Please design the fixed top cover of a linear motor slide. It keeps falling screws off the magnets while the carriage runs beneath it and reaches up on both sides. Datum: middle of the slide's underside, x along the slide, z up.

- End plates carry it at both ends only: seats at z 72, M4 threads from above at x ±280, y ±24.5. Lips on the plates leave 571 mm between them. Outside y ±47 their ledges are at z 67.
- Carriage: its middle reaches z 70 out to y ±35, and z 69.5 out to y ±41. Its wings start at y ±58 and rise past the cover.
- The customer's plate sweeps over everything at z 83.

Someone may lean on the middle with 80 N, and nothing may touch. Dry hall; 1,000 a year.

Between the carriage at z 70 and the customer's plate at z 83 there are 13 mm, and the cover spans 560 mm between its screws. It needs a stiff, shallow section, the same from end to end, so I extrude it in 6063-T6.

The wall is 2.5 mm. Two ribs, 12 mm wide, run the full length down to z 72. They give the screws enough depth to sink their heads below the top, and they stiffen the span. With the turned-down edges the section reaches about 3,070 mm⁴. Under 80 N it sags 80 × 560³ / (48 × 70,000 × 3,070) = 1.4 mm, and the ribs have 2 mm over the carriage.

The top lies at z 80, 3 mm under the plate. At 106 mm wide the cover clears each wing by 5 mm, and its lips reach down to z 68 to shed what falls. A length of 570.2 leaves 0.4 mm at each end.

The model, in build123d:

```python
"""Cover."""

from build123d import *

CLEAR = {3: 3.4, 4: 4.5, 5: 5.5}  # ISO 273 medium
CBORE = {4: 8, 5: 10}
BASE_L = 550
COVER_W, COVER_FLAT_W, COVER_TOP, COVER_EAVE, COVER_LIP_Z = 106, 85, 80, 75.2, 68
COVER_WALL, COVER_PLAY = 2.5, 0.4
COVER_SEAT_Z, COVER_RIB_W, COVER_RIB_FLARE = 72, 12, 2  # two ribs take the screws
COVER_SCREW_X = 280
COVER_SCREW_Y = 24.5
COVER_CBORE_DEPTH = 4.5
END_T = 12
END_LIP = 1.5
END_X = BASE_L / 2 + END_T
COVER_L = 2 * (END_X - END_LIP - COVER_PLAY)


def mirrored(half):
    """A symmetric outline from its half on the positive side."""
    return half + [(-u, v) for u, v in reversed(half)]


def cover_outline():
    side, flat, under = COVER_W / 2, COVER_FLAT_W / 2, COVER_TOP - COVER_WALL
    inner, outer = COVER_SCREW_Y - COVER_RIB_W / 2, COVER_SCREW_Y + COVER_RIB_W / 2
    return mirrored([
        (inner - COVER_RIB_FLARE, under), (inner, COVER_SEAT_Z), (outer, COVER_SEAT_Z), (outer + COVER_RIB_FLARE, under),
        (flat - 0.5, under), (side - COVER_WALL, COVER_EAVE - 1.6), (side - COVER_WALL, COVER_LIP_Z),
        (side, COVER_LIP_Z), (side, COVER_EAVE), (flat, COVER_TOP),
    ])


COVER_SCREWS = [(x, y) for x in (-COVER_SCREW_X, COVER_SCREW_X) for y in (-COVER_SCREW_Y, COVER_SCREW_Y)]

with BuildPart() as cover:
    with BuildSketch(Plane.YZ):
        Polygon(*cover_outline(), align=None)
    extrude(amount=COVER_L / 2, both=True)
    with Locations(*[(x, y, COVER_TOP) for x, y in COVER_SCREWS]):
        CounterBoreHole(CLEAR[4] / 2, CBORE[4] / 2, COVER_CBORE_DEPTH)

result = cover.part
```
